When a basin mixer's valve is shut against 10 bar, about 290 N pushes its brass stem outward, and the handle must still turn lightly through 90° some 100,000 times. A bearing is wanted between the stem's shoulder, 10.95 mm across with a 7.95 mm journal above it, and the housing's shoulder, which surrounds an 8 mm hole at the end of an 11 mm bore; the two faces stand 1 mm apart. The place is greased and dry behind the seals. Each tap has two valves, which makes 40,000 a year.

Brass on brass would drag and wear under this load, so a plastic ring parts the two shoulders. Acetal slides well on brass, and at 40,000 a year injection moulding is the cheap way to make it.

The ring is 10.7 mm outside, 8.2 mm inside and 1 mm thick. It has 36 mm² of bearing face, so 290 N gives 8 MPa, which acetal bears.

The rim stands only 0.15 mm from the housing's bore. A gate vestige on it, perhaps 0.5 mm high, would rub or jam. The gate therefore lies on a flat cut 0.4 mm into the rim, which gives the vestige 0.55 mm of room while the ring is centred. The ring can shift 0.15 mm, which leaves 0.4 mm, so a vestige of 0.5 mm may still touch the bore lightly. It can't jam there, as ring and vestige together measure 10.8 mm across in the 11 mm bore. The wall behind the flat is still 0.85 mm.

The model, in OpenSCAD:

```openscad
// Thrust washer. A flat on its rim takes the gate and keeps the vestige from jamming in the housing's bore

$fn = 96;

thrust_d = 10.7;
thrust_bore = 8.2;
thrust_t = 1;
gate_flat = 0.4;

eps = 0.01;

// A flat ring that stands on z = 0.
module ring(d, bore, height) {
    difference() {
        cylinder(d = d, h = height);
        translate([0, 0, -eps])
            cylinder(d = bore, h = height + 2 * eps);
    }
}

module gate_side() {
    translate([-thrust_d / 2 - gate_flat, -thrust_d / 2, -2 * thrust_t])
        cube([2 * gate_flat, thrust_d, 4 * thrust_t]);
}

module washer() {
    difference() {
        ring(thrust_d, thrust_bore, thrust_t);
        gate_side();
    }
}

washer();
```
